- Closes a furnace's base from below, carries its electrics, and passes 23 kg plus 10 kg of goods on top to four feet.
- Datum: lift axis; x right, y back.
- Side frames stand on it: 15 wide, centred at x ±180.5, M4 at y −120, −15, 90.
- Bounds: x ±188, y 126, and at the front y −167.6.
- Feet Ø20, M4: (±166, −148/112).
- M3 standoffs in rectangles: 112 x 82 at (−111, −86); 92 x 62 at (120, −100); 92 x 64 at (−106, 88).
- Supply, M3: (−19.5/35.5, −105). Filter, M4: (145, −1.5/73.5). Relay, M4: (82, 0/60).
- Earth studs, M4: (95, 85), (80, −25).
- Belt and motor screws are serviced from below, within x ±19, y 17 to 103; the cover takes M3 at (±31, 25/93).
- Cooling air enters here; gaps at most 4 mm.
- 400 a year.

Nearly everything here is a hole in a flat sheet, so the plate is laser-cut from 5052-H32. Holes for clinched nuts, standoffs and studs are drilled to size. It stays bare, so that the side frames and earth studs make contact.

The feet load the sheet most. On an uneven bench two of them may carry everything: 33 × 9.81 / 2 = 162 N each. A foot's centre is 7 mm inside the frame's edge. Counting only 20 mm of width, 3 mm sheet sees 162 × 7 / (20 × 3² / 6) = 38 MPa, far below its yield.

The outline, 375.4 x 292.2, leaves 0.3 mm to the side plates and the rear panel, and about 1 mm to the sloping front.

The service opening is 48 x 98, which leaves 5 to 7 mm round the screws and pulleys for a key and the belt. Twenty slots, 4 wide, lie in the free strips between the units. Eighteen are 30 long and two are 24: 18 × 117 + 2 × 93 = 2,300 mm² for air.

The two short slots, at x 75 and 85, make room for the earth stud at (80, −25). At the full 30 their ends would lie 3.4 mm from its centre, and a clinched M4 stud needs about 7 mm, or the sheet gives way into the slots and the stud can turn under its nut. So these two end at y −31 instead of y −25, which leaves 7.4 mm and costs hardly any air.

The part in build123d (millimetres):

```python
"""Floor plate."""

from build123d import *

def grid(xs, ys, centre=(0, 0)):
    return [(centre[0] + x, centre[1] + y) for x in xs for y in ys]


def row(pitch, count):
    return [pitch * (k - (count - 1) / 2) for k in range(count)]


def at_z(points, z):
    return [(x, y, z) for x, y in points]


UP = (0, 0, 1)
ON_BASE = (Align.CENTER, Align.CENTER, Align.MIN)
CLEARANCE = {3: 3.4, 4: 4.5, 5: 5.5, 6: 6.6}
CLINCH = {3: (4.2, 6.3, 1.5), 4: (5.4, 7.9, 2)}  # shank, body, height
BASE_W = 380
REAR_Y = 130
PLAY = 0.3  # round panels that lie in a rebate
PANEL_R = 2
SKIN_T = 2
SIDE_T = 15
SKIN_X = BASE_W / 2 - SKIN_T
SIDE_SCREW_X = SKIN_X - SIDE_T / 2
INNER_W = 2 * (SKIN_X - PLAY)
SKIN_SCREW_ZS = (55, 170)
DECK_SCREW_YS, FLOOR_SCREW_YS, REAR_SCREW_ZS, FRAME_SCREW_YS = (-55, 20, 95), (-120, -15, 90), (35, 112, 190), (-50, 65)
DECK_SCREWS, FLOOR_SCREWS, REAR_SCREWS, FRAME_SCREWS, SKIN_SCREWS = (
    grid((-SIDE_SCREW_X, SIDE_SCREW_X), v) for v in (DECK_SCREW_YS, FLOOR_SCREW_YS, REAR_SCREW_ZS, FRAME_SCREW_YS, SKIN_SCREW_ZS))
FLOOR_T = 3
FLOOR_FRONT_Y = -166.5
FEET = grid(row(332, 2), (-148, 112))
FLOOR_SLOT = (4, 30)
FLOOR_SLOTS = grid(row(10, 10), (0,), (-120, 10)) + grid(row(10, 8), (0,), (130, -40))
SHORT_SLOT = (4, 24)  # leaves the clinched earth stud behind it 7.4 of whole sheet, from its centre
SHORT_SLOTS = grid(row(10, 2), (0,), (80, -43))
HATCH_AT = (0, 59)
HATCH_OPENING = (48, 98)
HATCH_R = 6
HATCH_HOLES = grid(row(62, 2), row(68, 2))
BOARD_INSET = 4
CONTROL_BOARD, CONTROL_AT = (120, 90), (-111, -86)
POWER_BOARD, POWER_AT = (100, 70), (120, -100)
COMPUTER, COMPUTER_AT = (100, 72), (-106, 88)
CONTROL_POSTS, POWER_POSTS, COMPUTER_POSTS = (
    grid(row(w - 2 * BOARD_INSET, 2), row(h - 2 * BOARD_INSET, 2), at)
    for (w, h), at in ((CONTROL_BOARD, CONTROL_AT), (POWER_BOARD, POWER_AT), (COMPUTER, COMPUTER_AT)))
STANDOFFS = CONTROL_POSTS + POWER_POSTS + COMPUTER_POSTS
SUPPLY_AT = (8, -105)
SUPPLY_HOLES = grid(row(55, 2), (0,))
FILTER_AT = (145, 36)
FILTER_HOLES = grid((0,), row(75, 2))
RELAY_AT = (82, 30)
RELAY_HOLES = grid((0,), row(60, 2))
HATCH_SCREWS, SUPPLY_SCREWS, FILTER_SCREWS, RELAY_SCREWS = (
    [(at[0] + x, at[1] + y) for x, y in points]
    for at, points in ((HATCH_AT, HATCH_HOLES), (SUPPLY_AT, SUPPLY_HOLES), (FILTER_AT, FILTER_HOLES), (RELAY_AT, RELAY_HOLES)))
PANEL_T = 2
BACK_Y = REAR_Y - SKIN_T  # the rear panel's outer face
PANEL_Y = BACK_Y - PANEL_T
FLOOR_EARTH = [(95, 85), (80, -25)]


def facing(places, way):
    """A location at each place, with its z along way."""
    return [Plane(origin=place, z_dir=way).location for place in places]


def holes(places, along, d, depth):
    with Locations(*facing(places, along)):
        Cylinder(d / 2, depth, align=ON_BASE, mode=Mode.SUBTRACT)


with BuildPart() as floor:
    with BuildSketch():
        with Locations((0, (FLOOR_FRONT_Y + PANEL_Y - PLAY) / 2)):
            RectangleRounded(INNER_W, PANEL_Y - PLAY - FLOOR_FRONT_Y, PANEL_R)
        with Locations(*FLOOR_SLOTS):
            SlotOverall(FLOOR_SLOT[1], FLOOR_SLOT[0], rotation=90, mode=Mode.SUBTRACT)
        with Locations(*SHORT_SLOTS):
            SlotOverall(SHORT_SLOT[1], SHORT_SLOT[0], rotation=90, mode=Mode.SUBTRACT)
        with Locations(HATCH_AT):
            RectangleRounded(*HATCH_OPENING, HATCH_R, mode=Mode.SUBTRACT)
    extrude(amount=FLOOR_T)
    holes(at_z(FLOOR_SCREWS, 0), UP, CLEARANCE[4], FLOOR_T)
    holes(at_z(SUPPLY_SCREWS, 0), UP, CLEARANCE[3], FLOOR_T)
    holes(at_z(FEET + FILTER_SCREWS + RELAY_SCREWS, 0), UP, CLINCH[4][0], FLOOR_T)
    holes(at_z(STANDOFFS + HATCH_SCREWS, 0), UP, CLINCH[3][0], FLOOR_T)
    holes(at_z(FLOOR_EARTH, 0), UP, 4, FLOOR_T)

result = floor.part
```
